A toy hovercraft of 82 g needs a tail fin on the starboard shoulder of its foam hull, 100,000 a year. Measured from the centre of its mouth, the hull has an upright mortise about 11.4 mm long fore and aft, 5.5 mm wide and 9.5 mm deep, with 1 degree of draft. The mortise lies in a pocket that starts 8.6 mm ahead of that centre and is open at the rear. From 2 mm outboard of the centre, the pocket's front slants back by 34 degrees toward the inboard side. The pocket's outboard wall leans outward by 27 degrees and backs the fin; its floor is square to that wall. Children will pick the craft up by the fin, which puts 0.8 N on its tip, and it will get wet and bump into furniture.

The fin is moulded in foam like the hull, so it floats, bends on a bump and bonds to the hull with the same cement. The blade is 6.6 mm thick and about 22 mm high, swept back toward its tip. Its rims are rounded by 2.9 mm, which leaves no sharp edge for a hand and no thin foam to tear.

The blade leans by 27 degrees but the tenon stands upright, so the fin goes straight down into the mortise. The tenon reaches about 8.4 mm down at its middle, which leaves room under it for cement, and its end is bevelled to find the hole. The blade's lower front edge stands 7.25 mm ahead of the mortise's centre, and the front of the hull's pocket stays at 8.6 mm. With the edge 1 mm further forward, its rounding would run about 0.7 mm into the slanted front of the pocket, just above the foot. Here it clears the slant by about 0.1 mm, and the foam yields if the mouldings stray by a little more.

Lifting the craft by the tip bends the root with 0.8 N x 20 mm = 16 N mm. On the tenon's section of 11.4 x 5.5 mm with rounded corners, whose modulus is about 48 mm³, that is about 0.33 MPa, before the leaning wall helps. This is a fair load for light foam, so the joint has to be pull-tested.

CAD program (FreeCAD, mm):

```python
"""Fin right, drawn square to its blade: z runs up the blade, y aft and -x outboard. The centre of the mortise's mouth is at (0, 24.25, 0)."""

import math
import FreeCAD as App
import Part
from FreeCAD import Vector

DRAFT = 1
FIN_LEAN, FIN_T, FIN_ROOT = 27, 6.6, (76.6, 0, 16)
FIN = [(17, 0, 3.2), (35, 0, 3.2), (41, 21.3, 5), (19.5, 21.8, 5), (17, 11, 6)]  # the lower front edge clears the slanted front of the hull's pocket
TENON_Y = (18.5, 30)
TENON_L = 7.5


def outline(corners, z):
    """A level wire at z through rounded corners (x, y, radius)."""
    points, runs = [Vector(x, y, z) for x, y, _ in corners], []
    for k, p in enumerate(points):
        radius = corners[k][2]
        back = (points[k - 1] - p).normalize()
        ahead = (points[(k + 1) % len(points)] - p).normalize()
        half = back.getAngle(ahead) / 2
        leg, rise = radius / math.tan(half), radius / math.sin(half) - radius
        runs.append([p + back * leg, p + (back + ahead).normalize() * rise, p + ahead * leg])
    edges = []
    for run, following in zip(runs, runs[1:] + runs[:1]):
        edges.append(Part.Arc(*run).toShape())
        edges.append(Part.LineSegment(run[-1], following[0]).toShape())
    return Part.Wire(edges)


def lean(height, degrees=DRAFT):
    """How far a drafted face leans over that height."""
    return abs(height) * math.tan(math.radians(degrees))


def box(x0, x1, y0, y1):
    return [(x0, y0), (x1, y0), (x1, y1), (x0, y1)]


def along_y(corners, y0, y1):
    """A front outline (x, z), drawn out from y0 to y1."""
    points = [Vector(x, y0, z) for x, z in corners]
    return Part.Face(Part.makePolygon(points + points[:1])).extrude(Vector(0, y1 - y0, 0))


def fin_place():
    """Where the port fin stands."""
    return App.Placement(Vector(*FIN_ROOT), App.Rotation(Vector(0, 1, 0), FIN_LEAN))


def fin_tenon():
    """The port fin's tenon as it stands in the hull, and its mortise."""
    x, _, z = FIN_ROOT
    y0, y1 = TENON_Y
    half = FIN_T / 2 * math.cos(math.radians(FIN_LEAN)) - 0.1
    top, bottom = z + 4, z - TENON_L - 2
    wires = []
    for level, by in ((top, 0), (bottom, lean(top - bottom))):
        corners = box(x - half + by, x + half - by, y0 + by, y1 - by)
        wires.append(outline([(u, v, half - 0.4 - by) for u, v in corners], level))
    return Part.makeLoft(wires, True, True)


def make_fin_left():
    half, tip = FIN_T / 2 - 0.1, lean(TENON_L, FIN_LEAN)
    tenon = fin_tenon().transformed(fin_place().inverse().toMatrix())
    tenon = tenon.common(along_y([(-half, 4), (-half, 0.4), (-FIN_T, -1), (tip - FIN_T, 1.2 - TENON_L), (tip - 1.4, -TENON_L), (tip + 1.4, -TENON_L), (tip + FIN_T, 1.2 - TENON_L), (half, 4)], 0, 45))

    # the blade is drawn lying flat, then stood up: x to y, y to z and z to x
    fin = Part.Face(outline(FIN, -FIN_T / 2)).extrude(Vector(0, 0, FIN_T))
    rims = [e for e in fin.Edges if abs(abs(e.CenterOfMass.z) - FIN_T / 2) < 1e-3]
    fin = fin.makeFillet(FIN_T / 2 - 0.4, rims)
    stand = App.Placement(Vector(0, 0, 0), App.Rotation(Vector(1, 1, 1), 120))
    fin = fin.transformed(stand.toMatrix())
    return fin.fuse(tenon).removeSplitter()


part = make_fin_left()

result = part.mirror(Vector(0, 0, 0), Vector(1, 0, 0))
Part.show(result)
```
